- A pawl with a thumb button, which locks a prosthetic finger against opening. Datum: knuckle axis, X to the tip, Y to the back; the lever is in the finger.
- Pivot: a 3.01 mm pin at (24.5, 3.8), between bearings 4.6 mm apart. Travel: 14°.
- Teeth: a fixed arc of R15.7 with two rows of gaps, 7.5° apart, 0.6 to 4.9 mm either side of the middle. Their corners are rounded to R0.8, which leaves 0.77 mm of flat face. Beside the rows, 4.9 to 5.5 mm from the middle, low stops rise to R16.6; the lever's back passes over them.
- Push along the lever: 8.9 kN.
- A link 2.66 mm thick rises in the middle.
- Two rockers, 3.2 to 5.6 mm either side of the middle and pivoted at (21, −4.8) lift it from below and must hold it up by themselves.
- Spring: 3 mm across, at X 30, pressing up.
- Button: in a round recess of 4.7 mm radius, centred at X 31.5. The window behind the pivot is 11.2 mm wide.
- Bare thumb, sweat, soap. 1,500 a year.

As a strut, the lever passes 8.9 kN from the teeth straight to its pin. Two noses, one on each side of the link, are each 2.8 mm wide and keep off the rounded row ends. One tooth on each would give 2 × 2.8 × 0.77 = 4.3 mm² and 2,060 MPa. Two teeth, one pitch apart, halve that to 1,030 MPa. Stainless 420 at 50 HRC, yielding at about 1,350 MPa, bears it. The lever is milled, hardened and passivated, with no coating for the thumb to wear off.

The lower tooth is hooked, so that load can't lift it out. A plain inner corner between the two teeth can't be milled to fit: a 0.4 mm end mill leaves R0.2, which stands 0.1 mm out of the corner, and the arc's crest comes within 0.06 mm of it, so the faces wouldn't seat. That corner therefore has a relief 0.4 mm wide, cut 0.3 mm up into the upper tooth in line with the lower tooth's face; it takes nothing off the flats that bear. The boss is 4.4 mm wide with a 3.2 mm bore: the pin is free in it.

Under the noses, a round belly runs into a flat land, on which the rockers lodge just past dead centre. The button is 8.6 mm across and stands 0.7 mm proud of the finger, where a thumb finds it. A bare thumb would feel a sharp upper rim at every press, so the rim is rounded to R0.3 before hardening.

CAD program (build123d, mm):

```python
"""Button lever."""

import math
from bisect import bisect
from functools import cache
from itertools import accumulate
from build123d import *

PLAY = 0.1  # between faces that slide
STEP = 7.5
STOP_TOP = 16.6
PIN_LEAD = 0.2
LEVER_PIVOT = (24.5, 3.8)
LEVER_UNDER = 6.6
LEVER_BOSS = 2.4
BOSS_HALF = 2.2
NOSE_R, NOSE_ANGLE, NOSE_TIP, NOSE_ROW, NOSE_RAMP, DRAW_IN = 15.8, 28.5, 0.8, (1.5, 4.3), 2.2, 7  # each nose has two teeth, one pitch apart, and keeps off the round that the cutter leaves at the row's end
NOSE_SLOT, LINK_ROOF = (16.2, 8.7), [(14, 7.3), (22, 2.7), (26, 0.9)]  # between the noses: end and roof of the slot, and the slope over the knuckle link
RELIEF_R, RELIEF_DEPTH = 0.2, 0.3  # in the inner corner between the teeth, where the round that an end mill leaves would keep the faces from seating
LEVER_RUN = 3.2
WINDOW_HALF, BACK_END, LEVER_ARM = 5.6, 20.9, 27.2
BUTTON_X, BUTTON_R, BUTTON_RISE, BUTTON_EDGE, BUTTON_GAP = 31, 4.3, 0.7, 0.9, 0.4
BUTTON_RIM, EDGE_SPARE = 0.3, 0.06  # the round under the thumb; and how much larger the underside's round is drawn, so that it meets the wall below the rim's
PROP_PIVOT = (21, -4.8)
PROP_TIP = 0.6
PROP_LOBE = 7.4
LAND_FACES = 102
CREST_R = 2.5
PROPPED = 9  # how far they lift the lever; its noses clear the teeth at 6.5 degrees
COIL_HALF = 3.5
SPRING_X = 30
SPRING_D = 3
SPRING_TOP = LEVER_UNDER + 0.5
PROXIMAL_SKIN = [(10, -10.6, 10.4, 11, 3.2, 3), (16, -9.5, 9.3, 9.3, 3.4, 2.9), (22, -8.9, 8.3, 8.1, 4.4, 2.7), (28, -8.1, 7.6, 7.35, 3.6, 2.6),
                 (35, -7.5, 7.5, 7.45, 2.9, 2.6), (43, -7.4, 7.7, 7.6, 2.8, 2.6)]  # the finger's outside, with which the lever's back lies flush


def polar(r, angle, about=(0, 0)):
    return about[0] + r * math.cos(math.radians(angle)), about[1] + r * math.sin(math.radians(angle))


def heading(a, b):
    return math.degrees(math.atan2(b[1] - a[1], b[0] - a[0]))


def turned(point, angle, about=(0, 0)):
    return polar(math.dist(about, point), heading(about, point) + angle, about)


NOSE = polar(NOSE_R, NOSE_ANGLE)
STRUT = heading(turned(NOSE, -STEP), LEVER_PIVOT) - DRAW_IN + STEP  # the teeth's faces stand square to this line; each nose's lower tooth is hooked, so that load can't lift the lever
CREST = turned(polar(PROP_LOBE + PROP_TIP + CREST_R, LAND_FACES, PROP_PIVOT), PROPPED, LEVER_PIVOT)  # the centre of the lever's belly
LAND_SLOPE = LAND_FACES + PROPPED - 90
LAND = [start := polar(CREST_R, LAND_SLOPE - 90, CREST), (BACK_END, start[1] + (BACK_END - start[0]) * math.tan(math.radians(LAND_SLOPE)))]
CLEAR = STOP_TOP + 0.2  # what passes over the track's stops keeps outside this radius


def spaced(rows, steps, count):
    """Rows at even steps, on curves that pass through the given ones and never overshoot them."""
    rates = [[(v - u) / h for u, v in zip(a, b)] for a, b, h in zip(rows, rows[1:], steps)]
    slopes = [rates[0], *([2 * p * q / (p + q) if p * q > 0 else 0 for p, q in zip(a, b)] for a, b in zip(rates, rates[1:])), rates[-1]]
    run, out = [0, *accumulate(steps)], []
    for i in range(count):
        k = min(bisect(run, s := run[-1] * i / (count - 1)), len(steps)) - 1
        t, h = (s - run[k]) / steps[k], steps[k]
        out.append([(1 + 2 * t) * (1 - t) ** 2 * a + t * (1 - t) ** 2 * h * p + t * t * (3 - 2 * t) * b + t * t * (t - 1) * h * q
                    for a, b, p, q in zip(rows[k], rows[k + 1], slopes[k], slopes[k + 1])])
    return out


def section(x, low, high, half, palm, back, lean):
    """A phalanx's outline across X, widest on its axis."""
    fine, middle = [], min(max(0, low + 1), high - 1)
    for k in range(401):
        t, (reach, power) = k * math.pi / 400, (high - middle, back) if k < 200 else (low - middle, palm)
        y = middle + reach * abs(math.cos(t)) ** (2 / power) * (k != 200)
        fine.append(Vector(x + lean * y, y, half * math.sin(t) ** (2 / power) if 0 < k < 400 else 0))
    run = [0, *accumulate((b - a).length for a, b in zip(fine, fine[1:]))]
    spots = [(bisect(run, s := run[-1] * k / 12) - 1, s) for k in range(1, 12)]
    points = [fine[0], *(fine[i] + (fine[i + 1] - fine[i]) * ((s - run[i]) / (run[i + 1] - run[i])) for i, s in spots), fine[-1]]
    speed = min(run[-1] / 12, 1.5 * half)
    return Wire([Edge.make_spline([(p.X, p.Y, side * p.Z) for p in points], [(0, 0, side * speed), (0, 0, -side * speed)], parameters=list(range(13)), scale=False) for side in (1, -1)])


def skin(rows, count=12, lean=0):
    steps = [math.hypot(b[0] - a[0], b[3] - a[3]) for a, b in zip(rows, rows[1:])]
    return Solid.make_loft([section(*row, lean) for row in spaced(rows, steps, count)])


def pin_seat(at, d, half):
    """The pin's hole through the boss, with a lead-in on the side from which the pin comes."""
    with BuildPart() as seat:
        with Locations(at):
            Cylinder(d / 2, 2 * half + 1)
        with Locations((*at, half)):
            Cone(d / 2, d / 2 + PIN_LEAD, PIN_LEAD, align=(Align.CENTER, Align.CENTER, Align.MAX))
    return seat.part


@cache
def proximal_skin():
    return skin(PROXIMAL_SKIN)


def button_round(radius, floor, edge):
    """The round of the button, or of its recess."""
    with BuildPart() as part:
        with BuildSketch(Plane.ZX.offset(floor)):
            with Locations((0, BUTTON_X)):
                Circle(radius)
        extrude(amount=10)
        fillet(part.edges().sort_by(Axis.Y)[0], edge)
    return part.part


def button_top():
    """What lies under the button's top, which follows the finger's outside in one smooth face, so that its rim can be rounded in one run."""
    (x, _, high, half, _, back), (end, _, end_high, *_) = PROXIMAL_SKIN[3:5]
    run = Vector(end - x, end_high - high, 0)
    crown = [(x, BUTTON_RISE + high * (1 - (abs(z) / half) ** back) ** (1 / back), z) for z in range(-6, 7)]
    outline = Face(Wire([Edge.make_spline(crown), Edge.make_line(crown[-1], crown[0])]))
    return Solid.extrude(Pos(-run) * outline, run * 3)


gap = 0.03
root = polar((NOSE_TIP - gap) * math.sqrt(2), STRUT - 135, NOSE)
lower, slant = turned(root, -STEP), STRUT - STEP
notch = polar(math.dist(root, lower) * math.cos(math.radians(heading(root, lower) - slant)) / math.cos(math.radians(STEP)), STRUT, root)
relief = polar(RELIEF_R, slant + 180, polar(RELIEF_DEPTH - RELIEF_R, slant + 90, notch))  # the centre of its round end
relief_mouth = polar(2 * RELIEF_R / math.cos(math.radians(STEP)), STRUT + 180, notch)
relief_arc = [polar(RELIEF_R, slant + a, relief) for a in (180, 90, 0)]  # ends in line with the lower tooth's face
ramp_end, face_top = polar(NOSE_RAMP, slant, lower), polar(6, STRUT + 90, root)
land, land_end = LAND
belly = heading(CREST, ramp_end) + math.degrees(math.acos(CREST_R / math.dist(CREST, ramp_end)))
with BuildPart() as button:  # the rim is rounded while the wall is still tall
    with BuildSketch(Plane.ZX):
        with Locations((0, BUTTON_X)):
            Circle(BUTTON_R)
    extrude(amount=10)
    add(button_top(), mode=Mode.INTERSECT)
    fillet(button.edges().sort_by(Axis.Y)[-1], BUTTON_RIM)
    add(button_round(BUTTON_R + EDGE_SPARE, LEVER_UNDER, BUTTON_EDGE + EDGE_SPARE), mode=Mode.INTERSECT)
with BuildPart() as lever:
    with BuildSketch(Plane.ZX.offset(LEVER_UNDER)):  # the back and the neck, flush with the phalanx
        Rectangle(2 * (WINDOW_HALF - PLAY), BACK_END, align=(Align.CENTER, Align.MIN))
        Rectangle(2 * (COIL_HALF - PLAY), BUTTON_X, align=(Align.CENTER, Align.MIN))
    extrude(amount=6)
    Cylinder(CLEAR + BUTTON_GAP, 20, mode=Mode.SUBTRACT)
    with BuildSketch() as side:  # the nose with its two teeth, and the belly and land that the props lift
        with BuildLine():
            Polyline(land, land_end, (BACK_END, 13), (face_top[0], 13), face_top, root, relief_mouth, relief_arc[0])
            ThreePointArc(*relief_arc)
            Polyline(relief_arc[-1], lower, ramp_end, polar(CREST_R, belly, CREST))
            ThreePointArc(polar(CREST_R, belly, CREST), polar(CREST_R, 250, CREST), land)
        make_face()
        fillet([side.vertices().sort_by_distance((*tip, 0))[0] for tip in (root, lower)], NOSE_TIP - gap)
    extrude(amount=NOSE_ROW[1], both=True)
    with BuildSketch():  # the boss, and the arm to the button
        Polygon(land, polar(LEVER_BOSS, -100, LEVER_PIVOT), polar(LEVER_BOSS, -20, LEVER_PIVOT), (LEVER_ARM, LEVER_UNDER), (land[0], LEVER_UNDER), align=None)
        with Locations(LEVER_PIVOT):
            Circle(LEVER_BOSS)
    extrude(amount=BOSS_HALF, both=True)
    add(proximal_skin(), mode=Mode.INTERSECT)
    add(button.part)
    with BuildSketch(Plane.XZ.offset(-NOSE_SLOT[1])):  # the knuckle link rises between the two noses
        with Locations((NOSE_SLOT[0] - 4, 0)):
            SlotOverall(8, 2 * NOSE_ROW[0])
    extrude(amount=8, mode=Mode.SUBTRACT)
    with BuildSketch():
        Polygon(*LINK_ROOF[::-1], (LINK_ROOF[0][0], LINK_ROOF[-1][1]), align=None)
    extrude(amount=NOSE_ROW[0], both=True, mode=Mode.SUBTRACT)
    with Locations(Plane.XZ.offset(-SPRING_TOP) * Pos(SPRING_X, 0)):
        Cylinder(SPRING_D / 2 + 0.2, 2, align=(Align.CENTER, Align.CENTER, Align.MIN), mode=Mode.SUBTRACT)
    add(pin_seat(LEVER_PIVOT, LEVER_RUN, BOSS_HALF), mode=Mode.SUBTRACT)

result = lever.part
```
